We need the last gear of a small servo, which also carries the horn: 5.9 N m at stall, 60° each way. Heights are from the lower bearing's underside.
- Lower bearing, 5x11x3, at 0 to 3, on a fixed 5 mm post.
- Upper bearing, 6x10x3, at 10.2 to 13.2, fixed in the cover, which must lift off by hand. A 6x0.6 O-ring lies above; the cover ends at 14.3.
- Driving pinion: module 0.5, 11 teeth, shift +0.4, 11.1 mm away, teeth at 1.4 to 7.45. Ratio 3:1. Above it turns a wheel 15.38 across, up to 9.95.
- Sensor shaft on the axis: springy flats, 2.04 across, at 3 to 6.3. At neutral they are parallel to the line from this axis to the pinion's.
- A 2.5x5 dowel must reach into the cover's stop slot, radius 5.8, at 7.6 to 10.2. At neutral it points away from the pinion.
- Horn: 25-tooth 5.9 mm spline, 4 deep, M3 screw.

The case wall is 8.9 mm from the axis. 3,000 a year.

Wheel, shaft and spline are one piece of stainless 420, so no joint carries the 5.9 N m. It is turned, hobbed, hardened to 53 HRC and ground.

A ratio of 3:1 gives 33 teeth, and the 11.1 mm centres give a shift of -0.2. The tips come to 17.3 mm, inside the wall. The face is 5.8 mm wide.

The lower bearing is pressed into the underside, inside a 13 mm skirt, which puts it close to the mesh. The hub is 6.6 mm: the neighbouring wheel passes it with less than 0.1 mm to spare at the fillet. The upper journal is 5.99 mm, a sliding fit, so the cover comes off.

The sensor's flats spring into a slot 2.0 mm wide, without play. The dowel is pressed into a blind hole on top.

The spline's 25 vees are 0.3 mm deep. They are rolled before hardening, because a hob would run out into the journal under the O-ring. Round the M3 thread the section resists torsion with 26 mm³, so stall gives about 225 MPa.

The model, in FreeCAD:

```python
"""Output gear, with the pinion on its +x side.

z = 0 is the teeth's underside, 1.4 above the brief's datum.
SPLINE_TOP and the names in _Z are heights in the whole servo: take off 27.2 for the brief's.
"""

import math
import FreeCAD as App
import Part
from FreeCAD import Vector


class Gear:
    def __init__(self, module, teeth, shift):
        self.module, self.teeth, self.shift = module, teeth, shift


class Bearing:
    def __init__(self, bore, outside, width):
        self.bore, self.outside, self.width = bore, outside, width


LEAD_IN = 0.2
TAP_DRILL = {1.6: 1.25, 2: 1.6, 3: 2.5}
PRESSURE_ANGLE = 20
OUTPUT_WHEEL = Gear(0.5, 33, -0.2)
SPLINE_TEETH, SPLINE_D, SPLINE_DEPTH = 25, 5.9, 0.3  # 25T servo horn spline
BACKLASH = 0.01  # off each tooth's thickness; with the play of the servo's other gears on their pins, 0.5 degrees at the output
EDGE_BREAK = 0.1


def tip_d(gear):
    return gear.module * (gear.teeth + 2 + 2 * gear.shift)


def root_d(gear):
    return gear.module * (gear.teeth - 2.5 + 2 * gear.shift)


def base_d(gear):
    return gear.module * gear.teeth * math.cos(math.radians(PRESSURE_ANGLE))


PILOT_UNDER, PIN_STEP = 0.2, 0.1  # a pin in a blind hole seats with its chamfer on the drilled pilot's rim
LIGHT_PRESS = 0.01
SLIDE_FIT = 0.01
GEAR_END_PLAY = 0.1
OUTPUT_WHEEL_T = 5.8
OUTPUT_Z = 28.6
CEILING_Z = 37.4
STOP_R = 5.8
STOP_PIN_D = 2.5
STOP_PIN_Z = 31.8
STOP_PILOT_Z = 31.4
STOP_PIN_DEPTH = OUTPUT_Z + OUTPUT_WHEEL_T - STOP_PIN_Z - PIN_STEP
UPPER_BEARING = Bearing(6, 10, 3)  # MR106ZZ
LOWER_BEARING = Bearing(5, 11, 3)  # 618/5
LOWER_SEAT_D = LOWER_BEARING.outside - LIGHT_PRESS
JOURNAL_D = UPPER_BEARING.bore - SLIDE_FIT
SKIRT_D, SKIRT_H = 13, 1.4  # houses the lower bearing under the teeth
SHOULDER_Z = CEILING_Z - GEAR_END_PLAY
HUB_D, HUB_FILLET = 6.6, 0.5
SPLINE_Z, SPLINE_TOP, SPLINE_CHAMFER = 41.3, 45.5, 0.3
HORN_SCREW_D, HORN_THREAD, HORN_BORE = 3, 6, 7  # M3 horn screw
RELIEF_D, RELIEF_DEPTH = 9, 0.3  # clears the lower bearing's inner ring
DRIVE_SLOT_L, DRIVE_SLOT_W, DRIVE_SLOT_Z = 4.4, 2, 33.8  # takes the sensor's shaft


def flank(gear, radius, thinner):
    """Half the angle that a tooth takes at this radius."""
    pressure = math.radians(PRESSURE_ANGLE)
    base = gear.module * gear.teeth / 2 * math.cos(pressure)
    roll = math.acos(base / max(radius, base))
    thick = math.pi / 2 + 2 * gear.shift * math.tan(pressure) - thinner / gear.module
    return thick / gear.teeth + math.tan(pressure) - pressure - math.tan(roll) + roll


def polar(r, a):
    return Vector(r * math.cos(a), r * math.sin(a), 0)


def toothed(gear, inside, outside, thinner=BACKLASH):
    """A gear's outline between the diameters inside and outside, with a tooth on +x."""
    root, tip, pitch = inside / 2, outside / 2, 2 * math.pi / gear.teeth
    foot = max(root, base_d(gear) / 2)
    radii = [foot, foot + 0.4 * (tip - foot), tip]
    land, gap = flank(gear, tip, thinner), pitch / 2 - flank(gear, foot, thinner)
    edges = []
    for k in range(gear.teeth):
        rise = [polar(r, k * pitch - flank(gear, r, thinner)) for r in radii]
        fall = [polar(r, k * pitch + flank(gear, r, thinner)) for r in reversed(radii)]
        if foot > root:
            edges.append(Part.LineSegment(rise[0] * (root / foot), rise[0]).toShape())
        edges.append(Part.Arc(*rise).toShape())
        edges.append(Part.Arc(*[polar(tip, k * pitch + s * land) for s in (-1, 0, 1)]).toShape())
        edges.append(Part.Arc(*fall).toShape())
        if foot > root:
            edges.append(Part.LineSegment(fall[-1], fall[-1] * (root / foot)).toShape())
        edges.append(Part.Arc(*[polar(root, (k + 0.5) * pitch + s * gap) for s in (-1, 0, 1)]).toShape())
    return Part.Face(Part.Wire(edges))


def tooth_gaps(gear, height):
    teeth = toothed(gear, root_d(gear), tip_d(gear) + 0.02).extrude(Vector(0, 0, height))
    return Part.makeCylinder(tip_d(gear) / 2 + 1, height).cut(teeth)


def spline_gaps(z, height):
    """The horn spline's 90 degree vees, with one on +x."""
    mouth = SPLINE_DEPTH + 0.03
    r = SPLINE_D / 2 - SPLINE_DEPTH
    points = [Vector(r, 0, z), Vector(r + mouth, -mouth, z), Vector(r + mouth, mouth, z)]
    vee = Part.Face(Part.makePolygon(points + points[:1])).extrude(Vector(0, 0, height))
    return [vee.rotated(Vector(0, 0, 0), Vector(0, 0, 1), k * 360 / SPLINE_TEETH) for k in range(SPLINE_TEETH)]


def half_section(points):
    corners = [Vector(x, 0, z) for x, z in points]
    return Part.Face(Part.makePolygon(corners + corners[:1]))


def rim(gear, z0, z1):
    """The tips of a gear blank from z0 to z1, with both edges broken."""
    r = tip_d(gear) / 2
    return [(r - EDGE_BREAK, z0), (r, z0 + EDGE_BREAK), (r, z1 - EDGE_BREAK), (r - EDGE_BREAK, z1)]


def round_edges(part, x, radius, z):
    """The circular edges of this radius about the upright axis at x, at height z."""
    circles = [e for e in part.Edges if isinstance(e.Curve, Part.Circle)]
    return [e for e in circles
            if abs(e.Curve.Radius - radius) < 1e-4 and (e.Curve.Center - Vector(x, 0, z)).Length < 1e-4]


def output_section():
    """The output gear's outside, from its teeth's underside up: wheel, hub, journal, spline."""
    shoulder, neck, top = SHOULDER_Z - OUTPUT_Z, SPLINE_Z - OUTPUT_Z, SPLINE_TOP - OUTPUT_Z
    hub, journal, spline = HUB_D / 2, JOURNAL_D / 2, SPLINE_D / 2
    return [*rim(OUTPUT_WHEEL, 0, OUTPUT_WHEEL_T), (hub, OUTPUT_WHEEL_T), (hub, shoulder), (journal, shoulder),
            (journal, neck - LEAD_IN), (spline, neck), (spline, top - SPLINE_CHAMFER), (spline - SPLINE_CHAMFER, top)]


def skirt_section():
    r = SKIRT_D / 2
    return [(r - EDGE_BREAK, -SKIRT_H), (r, EDGE_BREAK - SKIRT_H), (r, 0)]


def slot(length, width, height):
    """An upright slot along x, centred on the origin, from z = 0 up."""
    r = width / 2
    c = length / 2 - r
    return Part.Face(Part.Wire([
        Part.LineSegment(Vector(-c, -r, 0), Vector(c, -r, 0)).toShape(),
        Part.Arc(Vector(c, -r, 0), Vector(c + r, 0, 0), Vector(c, r, 0)).toShape(),
        Part.LineSegment(Vector(c, r, 0), Vector(-c, r, 0)).toShape(),
        Part.Arc(Vector(-c, r, 0), Vector(-c - r, 0, 0), Vector(-c, -r, 0)).toShape(),
    ])).extrude(Vector(0, 0, height))


def hole(x, z, radius, depth):
    """A blind hole down from height z."""
    return Part.makeCylinder(radius, depth, Vector(x, 0, z - depth))


def countersink(x, z, radius):
    """A 90 degree countersink, of this radius at height z."""
    return Part.makeCone(0, radius, radius, Vector(x, 0, z - radius))


top = SPLINE_TOP - OUTPUT_Z
section = half_section([(0, -SKIRT_H), *skirt_section(), *output_section(), (0, top)])
gear = section.revolve(Vector(0, 0, 0), Vector(0, 0, 1), 360)
gear = gear.makeFillet(HUB_FILLET, round_edges(gear, 0, HUB_D / 2, OUTPUT_WHEEL_T) + round_edges(gear, 0, SKIRT_D / 2, 0))
gear = gear.cut(tooth_gaps(OUTPUT_WHEEL, OUTPUT_WHEEL_T))
gear = gear.cut(spline_gaps(SPLINE_Z - OUTPUT_Z, SPLINE_TOP - SPLINE_Z))
# the vees' run-out
run_out = Part.makeCone(SPLINE_D / 2 - 0.02, SPLINE_D / 2 - SPLINE_DEPTH - 0.02, SPLINE_DEPTH,
                        Vector(0, 0, SPLINE_Z - OUTPUT_Z))
gear = gear.fuse(run_out).removeSplitter()

# lower bearing's seat, sensor slot and stop pin's hole
gear = gear.cut(Part.makeCylinder(LOWER_SEAT_D / 2, LOWER_BEARING.width, Vector(0, 0, -SKIRT_H)))
gear = gear.cut(Part.makeCylinder(RELIEF_D / 2, LOWER_BEARING.width + RELIEF_DEPTH, Vector(0, 0, -SKIRT_H)))
gear = gear.makeChamfer(LEAD_IN, round_edges(gear, 0, LOWER_SEAT_D / 2, -SKIRT_H))
gear = gear.cut(slot(DRIVE_SLOT_L, DRIVE_SLOT_W, DRIVE_SLOT_Z - OUTPUT_Z))
gear = gear.cut(hole(-STOP_R, OUTPUT_WHEEL_T, STOP_PIN_D / 2, STOP_PIN_DEPTH))
gear = gear.cut(countersink(-STOP_R, OUTPUT_WHEEL_T, STOP_PIN_D / 2 + EDGE_BREAK))
gear = gear.cut(hole(-STOP_R, OUTPUT_WHEEL_T, (STOP_PIN_D - PILOT_UNDER) / 2, OUTPUT_Z + OUTPUT_WHEEL_T - STOP_PILOT_Z))
gear = gear.cut(hole(0, top, HORN_SCREW_D / 2, HORN_THREAD))
gear = gear.cut(countersink(0, top, HORN_SCREW_D / 2 + LEAD_IN))
gear = gear.cut(hole(0, top, TAP_DRILL[HORN_SCREW_D] / 2, HORN_BORE))

result = gear
Part.show(result)
```
